To keep a hanging mast upright while its lifting beam swings from 15° down to 24° up, a second link of equal length runs above the beam. Design that link: it holds a 38 mm pivot tube at each end, 1,450 mm apart, between cheeks with a 100 mm gap, and carries up to 5 kN in tension or 1.2 kN in compression. The beam's pivots lie 100 mm vertically below its own, and the beam reaches 50 mm above its pivot line, with hose clips under the link 7 mm higher; both links move within the operator's reach; we build ten a year for indoor use.

A link pinned at both ends sees only pull and push, so a light section is enough: 30 × 50 × 2 mm box tube in weldable S355, sawn to 1,510 mm.

The 50 mm height is there for the pivot tubes. A 38.2 mm hole through both side walls leaves about 6 mm above and below it. About 145 mm² remains at that section, so 5 kN gives 35 MPa. With the pivots 100 mm apart, the axes close to 91 mm at full lift, and 16 mm remains between the links, or 10 mm over the hose clips. Nothing touches, but the closing gap can crush a finger, for which ISO 13854 asks 25 mm. A slimmer link is no cure, since the 38 mm pivot tubes alone leave only 22 mm.

The pivots therefore need 120 mm between them at both ends, which is asked of the cheeks' designers before any cheek is cut. At the lift cylinder's end, the beam's pivot and the cylinder's foot pivot go 20 mm down. At the mast, the link's pivot goes 20 mm up; a lowered beam would pass within 10 mm of a stop on the mast's brake disc. The mast then hangs 20 mm lower. This leaves 28 mm over the clips at 24°, and 26 mm at about 25.5°, where the cylinder's stroke ends. With its foot left in place, the cylinder would push the beam on to about 29°, and only 23 mm would remain there. Beside the link, the same clips hold hoses up to 38 mm above the beam. Even with 120 mm between the pivots, the gap from there to the link's lower edge closes from 17 mm with the beam level to 10 mm at 24°, so the hoses must also be laid 25 mm clear of the link. Until the cheeks have these pivots and the hoses that room, the gaps stay finger traps. The link is the same at either spacing, for its length doesn't change.

In compression the narrow direction would buckle at about 44 kN, far above 1.2 kN. The tube runs 30 mm past each pivot, so the holes stay closed and the pivot tubes can be welded all round. Both free ends have their edges broken.

The model, in CadQuery:

```python
"""Tie bar."""

import cadquery as cq

EDGE_BREAK = 0.3  # on free sawn ends
SLIP = 0.4  # half of it is the pivot tube's play in its hole
LINK_L = 1450
TIE_W, TIE_H, TIE_WALL, TIE_END = 30, 50, 2, 30
HUB_D = 38
HUB_HOLE = HUB_D + SLIP / 2

w = TIE_W
h = TIE_H
wall = TIE_WALL
start = -TIE_END
end = LINK_L + TIE_END
hubs = (0, LINK_L)

bore = (
    cq.Workplane("YZ", origin=(start, 0, 0))
    .rect(w - 2 * wall, h - 2 * wall)
    .extrude(end - start)
    .edges("|X")
    .fillet(0.5 * wall)
)

hub_holes = (
    cq.Workplane("XZ")
    .pushPoints([(x, 0) for x in hubs])
    .circle(HUB_HOLE / 2)
    .extrude(w, both=True)
)

tube = (
    cq.Workplane("YZ", origin=(start, 0, 0))
    .rect(w, h)
    .extrude(end - start)
    .edges("|X")
    .fillet(1.5 * wall)
    .faces("<X or >X")
    .edges()
    .chamfer(EDGE_BREAK)  # both ends are free
    .cut(bore)
    .cut(hub_holes)
)

result = tube
```
